- Holds a welding torch beside a robot's tool axis, so that the wire tip stays where it was taught.
- Datum: the tool axis (x = 0) and the end face of the adapter on it (z = 0, positive toward the robot).
- Adapter: a flat at x = 16, from z = 0 up to a ledge at z = 31, with M6 threads at z = 8 and 23. A support carries the flat's plane on to z = -4.
- Torch clamp: centred at x = 93, z = -30, with the torch's upper end leaning 8° away from the tool axis. Its back is 30 from the torch's axis, 46 wide and 25 high. On it are two M5 screws, 12 apart along the torch, and holes for two 3 mm dowels, 17 apart across it.
- Load: 4 kg at the torch's axis, in any direction.
- Hot spatter. 300 a year.

What matters here is that the torch returns to its place; the load itself is small. I therefore mill the bracket in one piece from 6061-T6 plate. A bent sheet would put the 8° at the mercy of the fold.

The profile is an upright leg on the adapter's flat, a foot that runs outward below it, and a raised end whose face is cut at 8°. The leg is 12 mm thick and 25 wide. Beside the screw counterbores 14 mm of width is left: 39 N x 71 mm / 336 mm³ is about 8 MPa, so stiffness sets the section.

The leg's top meets the adapter's ledge, which squares it up. M6 heads sink 6 mm into the leg. The foot lies low enough for both heads to stay clear of the clamp.

At the clamp's face, two dowels fix the position and two M5 threads, 10 mm deep, only pull. Inner corners have 6 mm radii for the cutter.

The model, in FreeCAD:

```python
"""Torch bracket. x = 0 is the tool axis; z = 0 lies 157 above the adapter's end face, toward the robot."""

import FreeCAD as App
import Part
from FreeCAD import Vector

DOWEL_D, DOWEL_L = 3, 8
TORCH_TILT = 8
CLAMP_X = 93
CLAMP_Z = -187
ADAPTER_END = -157
ADAPTER_FLAT = 16
BRACKET_W, BRACKET_T, BRACKET_TOP, BRACKET_SCREWS = 25, 12, -126, (-134, -149)
CLAMP_H = 25
CLAMP_BACK = 30
CLAMP_STUDS = 12
CLAMP_DOWELS = 17
METRIC = {2.5: (0.45, 4.5, 2), 3: (0.5, 5.5, 2.5), 4: (0.7, 7, 3), 5: (0.8, 8.5, 4), 6: (1, 10, 5), 8: (1.25, 13, 6), 10: (1.5, 16, 8)}
CLEAR = {2.5: 2.9, 3: 3.4, 4: 4.5, 5: 5.5, 6: 6.6, 8: 9, 10: 11}
TO_X = App.Rotation(Vector(0, 1, 0), 90)


def drilling(place, d, depth, wide=0, length=0, flat=False):
    """The solid that a hole takes away: d to the full depth, opened to wide over the given length."""
    top = 0.5
    pieces = []
    if wide:
        pieces.append(Part.makeCylinder(wide / 2, length + top, Vector(0, 0, -length)))
        top = -length
    pieces.append(Part.makeCylinder(d / 2, depth + top, Vector(0, 0, -depth)))
    if not flat:
        tip = 0.3 * d
        pieces.append(Part.makeCone(0, d / 2, tip, Vector(0, 0, -depth - tip)))
    solid = pieces[0]
    if len(pieces) > 1:
        solid = solid.multiFuse(pieces[1:]).removeSplitter()
    return solid.transformed(place.toMatrix())


def tapped(place, m, thread):
    step = METRIC[m][0]
    return drilling(place, round(m - step + 0.001, 2 if m < 3 else 1), thread + 3 * step, m, thread)


def dowel_hole(place, d=DOWEL_D, depth=DOWEL_L / 2 + 1.5):
    return drilling(place, d - 0.2, depth, d, depth - 0.6)


CLAMP = App.Placement(Vector(CLAMP_X, 0, CLAMP_Z), App.Rotation(Vector(0, 1, 0), TORCH_TILT))
CLAMP_STUD_PLACES = [App.Placement(Vector(-CLAMP_BACK, 0, z), TO_X) for z in (-CLAMP_STUDS / 2, CLAMP_STUDS / 2)]
CLAMP_DOWEL_PLACES = [App.Placement(Vector(-CLAMP_BACK, y, 0), TO_X) for y in (-CLAMP_DOWELS / 2, CLAMP_DOWELS / 2)]


def bracket_body():
    x, back = ADAPTER_FLAT, ADAPTER_FLAT + BRACKET_T
    low, high = (CLAMP.multVec(Vector(-CLAMP_BACK, 0, z)) for z in (-CLAMP_H / 2, CLAMP_H / 2))
    points = [(x, BRACKET_TOP), (x, ADAPTER_END - 4), (x + 5, low.z - 2), (low.x, low.z), (high.x, high.z), (high.x - 13, high.z + 1), (back + 6, low.z + 11),
              (back, ADAPTER_END), (back, BRACKET_TOP)]
    outline = Part.makePolygon([Vector(px, -BRACKET_W / 2, pz) for px, pz in points + points[:1]])
    body = Part.Face(outline).extrude(Vector(0, BRACKET_W, 0))
    # the edges across the width have their centres at y = 0
    corners = [e for e in body.Edges
               if abs(e.CenterOfMass.y) < 0.01 and e.CenterOfMass.z < ADAPTER_END + 1 and e.CenterOfMass.x < low.x - 1]
    return body.makeFillet(6, corners)


def torch_bracket_holes():
    heads = [App.Placement(Vector(ADAPTER_FLAT + BRACKET_T, 0, z), TO_X) for z in BRACKET_SCREWS]
    return ([drilling(p, CLEAR[6], BRACKET_T + 1) for p in heads] + [drilling(p, 11, 6, flat=True) for p in heads] + [tapped(CLAMP * p, 5, 10) for p in CLAMP_STUD_PLACES]
            + [dowel_hole(CLAMP * p) for p in CLAMP_DOWEL_PLACES])


bracket = bracket_body()
for hole in torch_bracket_holes():
    bracket = bracket.cut(hole)

result = bracket.removeSplitter()
Part.show(result)
```
